The cotton store on a small robot needs a front wall that also carries one end of its tipping lid. With x from the robot's middle and heights from the deck, the deck has M3 threads at x = 68 and 112, 9 mm ahead of the wall's front. The lid's pivot pin is screwed on inside at x = 124, height 67; a caught lid loads it with 12 N. In line behind it sit four screws on a 14 mm circle, at its top, bottom and sides, which a straight driver must reach from the front. The shut lid's rim passes 15 mm above the pivot, square to its line, and rises to the left at 47°; in the wall's plane its right end lies at x = 123, height 90. An optical switch with two M3 holes 19 mm apart goes on the front at x = 60, height 105.4, and must adjust 3 mm up and down. An arm passes above 119 mm there. Make two a year.

One bent sheet can be wall, hinge support and switch carrier. I take 5052-H32 aluminium, 1.9 mm thick, laser-cut, with a 16 mm foot bent forward so that the store's inside stays clear.

The wall spans x = 57 to 137 and is 99 mm high. Right of x = 108 its top edge drops at 45° to a height of 84 mm. That is close to the slope of the lid's rim, and the sloping edge stays 4 mm below it.

The pivot gets a plain M3 hole, as its load is only 12 N. Around it four 4.5 mm holes on the 14 mm circle pass the driver, so the lid's far screws can be reached with the wall in place.

For the switch an ear of 30 × 17 mm rises to 113.9 mm, 5 mm under the arm. Two upright slots, 3.4 mm wide, give the 6 mm of adjustment and leave at least 3.8 mm of metal all round.

CAD program (CadQuery, mm):

```python
"""Bin front. Origin on the deck, on the inner face; the foot points forward."""

import math
import cadquery as cq

PLATE = 3.04
M3_CLEAR = 3.4
DRIVER_WAY = 4.5
FOOT = 16  # bent feet of the upright sheets
HORN_CIRCLE = 14
DECK_Z = 63
HOME_HOLES = 19
HOME_BEAM = 13
ARM_Y = 10
ARM_Z = 246
ARM_DROOP = 48
ARM_W = 32
ARM_HUB_X = 29.5
SPACER_L = 29
ARM_X = ARM_HUB_X + SPACER_L
SHELL_AXIS = (124, 130)
BIN_X, BIN_Y, BIN_H, BIN_T, BIN_SLOPE = (57, 137), (-26, 65), 99, 1.9, (108, 84)
BIN_FRONT_SCREWS = (68, 112)
BIN_EAR, EAR_TRAVEL = (30, 17), 6  # carries the optical switch, which is set in two upright slots


def both(size, middle=0):
    return middle - size / 2, middle + size / 2


def under_arm(y, gap=0):
    """The height at y of a line that runs gap under the lowered arms' edge."""
    droop = math.radians(ARM_DROOP)
    return ARM_Z - (ARM_Y - y) * math.tan(droop) - (ARM_W / 2 + gap) / math.cos(droop)


BIN_FRONT_SPOTS = [(x, BIN_Y[0] - 9) for x in BIN_FRONT_SCREWS]
ARM_SWITCH = (ARM_X + PLATE / 2, under_arm(BIN_Y[0] - HOME_BEAM, -0.5))  # x, z: the arm's edge cuts the beam a third of a degree before it rests
ARM_SWITCH_SLOTS = [(x, ARM_SWITCH[1] - DECK_Z) for x in both(HOME_HOLES, ARM_SWITCH[0])]


def upright(outline, foot, t):
    """A sheet that stands on a bent foot: outline as (x, z), the face outside the bend at y = 0, foot toward y = foot."""
    left, right = min(x for x, z in outline), max(x for x, z in outline)
    leg, ty = max(z for x, z in outline), math.copysign(t, foot)
    middle = (left + right) / 2
    bent = (
        cq.Workplane("YZ", origin=(left, 0, 0))
        .polyline([(0, 0), (foot, 0), (foot, t), (ty, t), (ty, leg), (0, leg)])
        .close()
        .extrude(right - left)
        .edges(cq.selectors.NearestToPointSelector((middle, 0, 0)))
        .fillet(2 * t)
        .edges(cq.selectors.NearestToPointSelector((middle, ty, t)))
        .fillet(t)
    )
    face = (
        cq.Workplane("XZ")
        .polyline(outline)
        .close()
        .extrude(abs(foot), both=True)
        .edges("|Y")
        .filter(lambda e: e.Center().z > 1)
        .fillet(2)
    )
    return bent.intersect(face)


(left, right), (top, low) = both(BIN_EAR[0], ARM_SWITCH[0]), both(-BIN_EAR[1], ARM_SWITCH[1] - DECK_Z)
ear = [(right, BIN_H), (right, top), (left, top), (left, low), (BIN_X[0], low)]
hinge_at = (SHELL_AXIS[0], SHELL_AXIS[1] - DECK_Z)

front = upright([(BIN_X[0], 0), (BIN_X[1], 0), (BIN_X[1], BIN_SLOPE[1]), (BIN_SLOPE[0] + BIN_H - BIN_SLOPE[1], BIN_SLOPE[1]), (BIN_SLOPE[0], BIN_H), *ear], -FOOT, BIN_T)

foot_holes = (
    cq.Workplane("XY")
    .pushPoints([(x, y - BIN_Y[0] - BIN_T) for x, y in BIN_FRONT_SPOTS])
    .circle(M3_CLEAR / 2)
    .extrude(BIN_T)
)
hinge_hole = cq.Workplane("XZ").center(*hinge_at).circle(M3_CLEAR / 2).extrude(BIN_T)
driver_holes = (
    cq.Workplane("XZ")
    .center(*hinge_at)
    .polarArray(HORN_CIRCLE / 2, 0, 360, 4)
    .circle(DRIVER_WAY / 2)
    .extrude(BIN_T)
)  # in line with the lid's four screws
switch_slots = (
    cq.Workplane("XZ")
    .pushPoints(ARM_SWITCH_SLOTS)
    .slot2D(EAR_TRAVEL + M3_CLEAR, M3_CLEAR, 90)
    .extrude(BIN_T)
)

result = front.cut(foot_holes).cut(hinge_hole).cut(driver_holes).cut(switch_slots)
```
